- Carries a toy quadcopter's battery into its belly and plugs it in; the user slides it out by hand after each flight. Datum: the bay's front wall and floor; x aft, z up, mm.
- Bay: 39.2 wide at the floor, sides opening 0.8°; roof z 20.4; open at its rear edge, x 91.5.
- The bay's floor, 1.3 thick, has a window from x 63.5 to 77.5, 17 wide, where a finger can reach the tray to release it.
- Pack: 70 × 35 × 16, 68 g, on a 1.5 foam pad, with short leads at its front. The pad has a window from x 60.5 to 80.5, 17 wide, into which a latch in the tray's floor can lift.
- XT30 plug: 10.2 × 5.2, axis z 17.3, front face x −2, body 7 long, then 2.5 of solder cups. Side grooves 0.6 deep, 2.4 to 4.4 behind its face.
- It must not slide out in flight or in a bump.
- 20,000 a year.

The latch has to flex at every battery change, so I use ABS and mould it into the tray. Walls are 1.2 mm, and the tray has 0.28 mm of play a side in the bay.

The front wall sits in the plug's grooves and takes the plugging force. Two ribs under the plug carry it and run back to a bulkhead. The pack lies behind that bulkhead, which is 13 mm high, so the leads pass over it. They have 12 mm between solder cups and pack.

The latch is a tongue in the floor, 15.6 mm long, 14 mm wide and 1.2 mm thick, with a 1.1 mm barb that drops into the bay's window. Lifting it by the barb's height takes 3EIδ/L³ = 3 × 2,200 × 2.0 × 1.1 / 15.6³ = 4 N, an easy push for a finger.

The rear face stops on the bay's edge. A tab 13 mm long and 24 mm wide, with a bar across its end, gives finger and thumb a hold.

The part in CadQuery (millimetres):

```python
"""Battery tray. Its face stops on the bay's rear edge. The brief's datum, the bay's front wall and floor, lies at x -43.5, z -24.4 here."""

import math
import cadquery as cq

WALL = 1.3
CORNER, ROOT = 0.65, 0.4  # radii inside the mouldings: between walls, and at the roots of ribs and bosses
DRAFT = math.tan(math.radians(0.8))
HULL_DRAFT, STERN, FLOOR = 0.3, 48, -11
BAY_FRONT, BAY_HALF, BELLY = -43.5, 19.6, -25.7
LATCH_WINDOW = (20, 34, 8.5)
PACK, PACK_REAR = (70, 35, 16), 46
TRAY_FRONT, TRAY_WALL, TRAY_TOP, TRAY_HALF = BAY_FRONT + 0.7, 1.2, -4.3, 19.6
TRAY_BOTTOM = BELLY + WALL
PACK_FRONT, BULKHEAD_TOP = PACK_REAR - PACK[0], -10
GRIP, GRIP_LEVEL, GRIP_HOOK = (13, 12, 1.6), -21, (2, 5.6)  # the tray's pull tab: length, half width, thickness; the bar across its end: thickness, height
TONGUE_ROOT = 18
TONGUE_HALF = 7
BARB = 1.1
XT30, GRIP_GROOVE = (10.2, 5.2), (2.4, 4.4, 0.6)  # XT30 plug: width, height; its grooves: from, to, depth
PLUG_BODY = 7
PLUG_FACE, PLUG_GAP = BAY_FRONT - 2.5, 0.5  # the socket's mating face; the plug stops short of it
PLUG_AXIS = FLOOR + WALL + XT30[1] / 2


def rib(x0, x1, half, root, tip, y=0):
    """A drafted prism that has the outline at its tip."""
    flare = DRAFT * abs(tip - root)
    return (
        cq.Workplane("XY", origin=((x0 + x1) / 2, y, root))
        .rect(x1 - x0 + 2 * flare, 2 * (half + flare))
        .workplane(offset=tip - root)
        .rect(x1 - x0, 2 * half)
        .loft(ruled=True)
    )


TRAY_FACE = STERN + HULL_DRAFT + DRAFT * (TRAY_TOP - BELLY)

face, catch = TRAY_FACE, LATCH_WINDOW[1] - 0.4
floor, sill = TRAY_BOTTOM + TRAY_WALL, PLUG_AXIS - XT30[1] / 2
lean = DRAFT * (TRAY_TOP - TRAY_BOTTOM)

# The tub, rounded but for its rim and its aft end
tray = (
    rib(TRAY_FRONT + lean, face + 0.5, TRAY_HALF - lean, TRAY_TOP, TRAY_BOTTOM)
    .edges("not >Z")
    .filter(lambda e: e.Center().x < face + 0.49)
    .fillet(TRAY_WALL + CORNER)
)
tray = tray.union(rib(face, face + 1, BAY_HALF + WALL, TRAY_TOP, BELLY))

# Pull tab, low on the face, with a bar for finger and thumb to hook behind
(length, half, thick), (bar, high) = GRIP, GRIP_HOOK
# The panel on the tray's face above the pull tab; it leans back for the mould.
grip_panel = (
    cq.Workplane("XY", origin=(face + 0.5, 0, GRIP_LEVEL))
    .moveTo(1.2 / 2, 0)
    .rect(1.2, 2 * (half + 1.5))
    .workplane(offset=TRAY_TOP - GRIP_LEVEL)
    .moveTo(0.95 / 2, 0)
    .rect(0.95, 2 * (half + 2.5))
    .loft(ruled=True)
)
tab = cq.Workplane("XY", origin=(face + 0.5, 0, GRIP_LEVEL)).box(
    length + 0.5, 2 * half, thick, centered=(False, True, True)
)
tray = tray.union(grip_panel).union(tab)
for way in (-1, 1):
    tray = tray.union(rib(face + 1 + length - bar, face + 1 + length, half, GRIP_LEVEL, GRIP_LEVEL + way * high / 2))
# Where the tab meets the face and the bar, above and below
tray = (
    tray.edges()
    .filter(
        lambda e: abs(abs(e.Center().z - GRIP_LEVEL) - thick / 2) < 0.001
        and abs(e.Center().y) < half - 0.1
    )
    .fillet(CORNER)
)

# A bulkhead parts the pack's room from the plug's, below the leads
front, aft, half = TRAY_FRONT + lean + TRAY_WALL, face - 0.5, TRAY_HALF - lean - TRAY_WALL
for x0, x1 in ((front, PACK_FRONT - 0.7 - TRAY_WALL), (PACK_FRONT - 0.2, aft)):
    tray = tray.cut(rib(x0, x1, half, TRAY_TOP + 1, floor).edges("not >Z").fillet(CORNER))
tray = tray.cut(
    rib(PACK_FRONT - 4, PACK_FRONT + 2, half + DRAFT * (BULKHEAD_TOP - floor), TRAY_TOP + 1, BULKHEAD_TOP)
)

# Two ribs carry the plug, whose grooves take the front wall, and run on under its leads to the bulkhead
for side in (-1, 1):
    tray = tray.union(rib(TRAY_FRONT + 1, PACK_FRONT - 1, 0.45, floor - 0.5, sill, y=side * 3))
tray = tray.cut(rib(PLUG_FACE + PLUG_GAP + PLUG_BODY, PACK_FRONT, 4, TRAY_TOP, BULKHEAD_TOP))
tray = tray.cut(
    rib(TRAY_FRONT - 1, TRAY_FRONT + 2.5, XT30[0] / 2 - GRIP_GROOVE[2] + 0.1, TRAY_TOP + 1, sill)
)
tray = tray.edges(
    cq.selectors.BoxSelector((front + 2, -4, floor - 0.01), (PACK_FRONT - 4, 4, floor + 0.01))
).fillet(ROOT)

# Latch: a tongue in the floor, with a barb
slot = (
    cq.Workplane("XY", origin=(0, 0, TRAY_BOTTOM))
    .polyline(
        [
            (TONGUE_ROOT, -TONGUE_HALF - 1.2),
            (catch + 1.2, -TONGUE_HALF - 1.2),
            (catch + 1.2, TONGUE_HALF + 1.2),
            (TONGUE_ROOT, TONGUE_HALF + 1.2),
            (TONGUE_ROOT, TONGUE_HALF),
            (catch, TONGUE_HALF),
            (catch, -TONGUE_HALF),
            (TONGUE_ROOT, -TONGUE_HALF),
        ]
    )
    .close()
    .extrude(TRAY_WALL)
)
barb = (
    cq.Workplane("XZ")
    .polyline(
        [
            (catch - 5, TRAY_BOTTOM),
            (catch - 1, TRAY_BOTTOM - BARB),
            (catch, TRAY_BOTTOM - BARB),
            (catch, TRAY_BOTTOM),
        ]
    )
    .close()
    .extrude(TONGUE_HALF, both=True)
)
result = tray.cut(slot).union(barb)
```
